- One screw for two places on a fly tying vise, so 3,000 a year. It is set by finger and thumb, without tools.
- Place 1, rotation drag: an M5 thread runs radially into a round head 22 mm across. The screw bears on a plastic button whose outer face is 5.5 mm from the head's axis.
- Place 2, wire lock: an M5 thread runs into the end of a small block. The screw pinches a 3 mm steel wire whose near side is 6 mm below the block's end.
- Torque: up to 0.6 N·m.
- The knob must stay clear of both housings when tight.
- Damp fingers, wax and varnish.

The deeper of the two places needs 6 mm of reach, and the drag screw needs 5.5 mm. A 7.5 mm stud serves both and leaves 1.5 to 2 mm between housing and knob when tight. A boss 11 mm across and 2 mm high sets the knurl farther out, so fingertips do not rub on the housing.

The knob is 16 mm across and 5.5 mm thick. At 0.6 N·m, finger and thumb each push with 0.6 / 0.016 = 38 N, which a straight knurl can take with damp fingers. The M5 tip has a 0.7 mm chamfer, which starts the thread and leaves a flat 3.6 mm across to bear on button or wire.

At 3,000 a year it is a bar lathe job: free-cutting steel 11SMnPb30, turned, knurled and threaded in one piece, tumbled and blackened.

The part in CadQuery (millimetres):

```python
"""Thumb screw. The origin is the tip, which bears on the work."""

from math import pi, sqrt
import cadquery as cq

M5 = 5
EDGE, LEAD = 0.5, 0.7  # chamfers on rims, and on thread starts
KNURL_PITCH = 1
KNURL_W = 0.45
KNOB_D, KNOB_BOSS_D, KNOB_BOSS_H = 16, 11, 2
THUMB_H = 5.5
THUMB_STUD = 7.5


def straight_knurl(d, z, length):
    """The grooves of a straight knurl."""
    count = 2 * round(pi * d / KNURL_PITCH / 2)
    return (
        cq.Workplane("XY", origin=(0, 0, z))
        .polarArray(d / 2, 180 / count, 360, count)
        .polygon(4, KNURL_W * sqrt(2))
        .extrude(length)
    )


knob_h = THUMB_H
stud = THUMB_STUD

knob = (
    cq.Workplane("XY", origin=(0, 0, stud + KNOB_BOSS_H))
    .circle(KNOB_D / 2)
    .extrude(knob_h)
    .edges("%CIRCLE")
    .chamfer(EDGE)
)
boss = cq.Workplane("XY", origin=(0, 0, stud)).circle(KNOB_BOSS_D / 2).extrude(KNOB_BOSS_H)
screw = (
    cq.Workplane("XY")
    .circle(M5 / 2)
    .extrude(stud)
    .faces("<Z")
    .edges()
    .chamfer(LEAD)
    .union(boss)
    .union(knob)
    .cut(straight_knurl(KNOB_D, stud + KNOB_BOSS_H, knob_h))
)

result = screw
```
